The rear half of a two-part piston has to hold a switch magnet and a wear band in a 20 mm cylinder bore. Call the front half's rear face zero, positive forward.

That face is 17 mm in diameter, with a 12 mm socket whose floor is at +1.5. The magnet ring is brittle: 16.5 mm outside, 12.2 inside, 4 thick, and lies against the face. The band is 17 mm inside and 6.8 wide; the front half supports it up to +1.45, and this part must support and retain the rest.

A 6 mm stud passes through, threaded from -6.45 backward. Its M6 nut clamps with 4.2 kN. A rubber stop ring snaps on behind: 18 mm outside, lip bore 12 mm and 1.2 mm thick, 13.2 mm bore beyond. It meets the end cap at -10.45 and brings 1.2 kN each stroke. 1,500 a year; no glue, please.

The clamp force must bypass the magnet. An 11.98 mm spigot therefore runs through it to the floor of the socket, and the space for the 4 mm magnet is 4.1 mm. The metal faces meet on about 63 mm², so 4.2 kN gives 66 MPa.

A 19.6 mm flange, 1.4 mm thick, retains the wear band, and a 17 mm seat next to it supports the band's rear end. Flange and seat together form a disc 2.85 mm thick behind the magnet. When the stop lands, 1.2 kN acts about 1.8 mm outside the spigot and bends the disc with 42 MPa.

The hub at the rear stands 2 mm proud. Its 13 mm bead over a 12 mm neck holds the stop ring, and the nut bears on its end.

Every feature is round, so the part is turned from 6061-T6 bar, nearly all in one chucking, then parted off and faced. It is 10.45 mm long.

The part in FreeCAD (millimetres):

```python
"""Magnet carrier. The piston's rear part: it takes the rear buffer, the magnet and the wear band. The piston nut bears on z = 0."""

import FreeCAD as App
import Part
from FreeCAD import Vector

BORE = 20
LEAD_IN = 0.3
PILOT_FIT = 0.02  # g6 in H7, taken off the shaft
PISTON_D = BORE - 0.4
PISTON_HOLE = 6.4
HUB_D = 12
HUB_L = 2
BEAD_D = 13
BEAD_L = 0.8
FLANGE_L = 1.4  # of the carrier
CARRIER_D = 12  # its spigot takes the magnet and centres it in the piston
CARRIER_PILOT = 1.5
WEAR_ROOT_D = 17
WEAR_GROOVE_W = 7
MAGNET_T = 4
MAGNET_GROOVE_W = MAGNET_T + 0.1  # the nut clamps the metal, not the magnet
WEAR_AT = HUB_L + FLANGE_L
MAGNET_AT = WEAR_AT + WEAR_GROOVE_W / 2  # its middle
PISTON_REAR = MAGNET_AT + MAGNET_GROOVE_W / 2
CARRIER_L = PISTON_REAR + CARRIER_PILOT


def half_section(corners):
    """Half section of a round piece about z, from its corners (diameter, z)."""
    points = [Vector(d / 2, 0, z) for d, z in corners]
    return Part.Face(Part.makePolygon(points + points[:1]))


BUFFER_HUB = [(BEAD_D - 2 * LEAD_IN, 0), (BEAD_D, LEAD_IN), (BEAD_D, BEAD_L), (HUB_D, BEAD_L), (HUB_D, HUB_L)]  # corners, from the end inward

spigot, magnet = CARRIER_D - PILOT_FIT, MAGNET_AT - MAGNET_GROOVE_W / 2
carrier = half_section([
    (PISTON_HOLE, 0), *BUFFER_HUB, (PISTON_D, HUB_L), (PISTON_D, WEAR_AT), (WEAR_ROOT_D, WEAR_AT), (WEAR_ROOT_D, magnet - LEAD_IN), (WEAR_ROOT_D - 2 * LEAD_IN, magnet),
    (spigot, magnet), (spigot, CARRIER_L - LEAD_IN), (spigot - 2 * LEAD_IN, CARRIER_L),
    (PISTON_HOLE + 2 * LEAD_IN, CARRIER_L), (PISTON_HOLE, CARRIER_L - LEAD_IN),
]).revolve(Vector(0, 0, 0), Vector(0, 0, 1), 360)

result = carrier
Part.show(result)
```
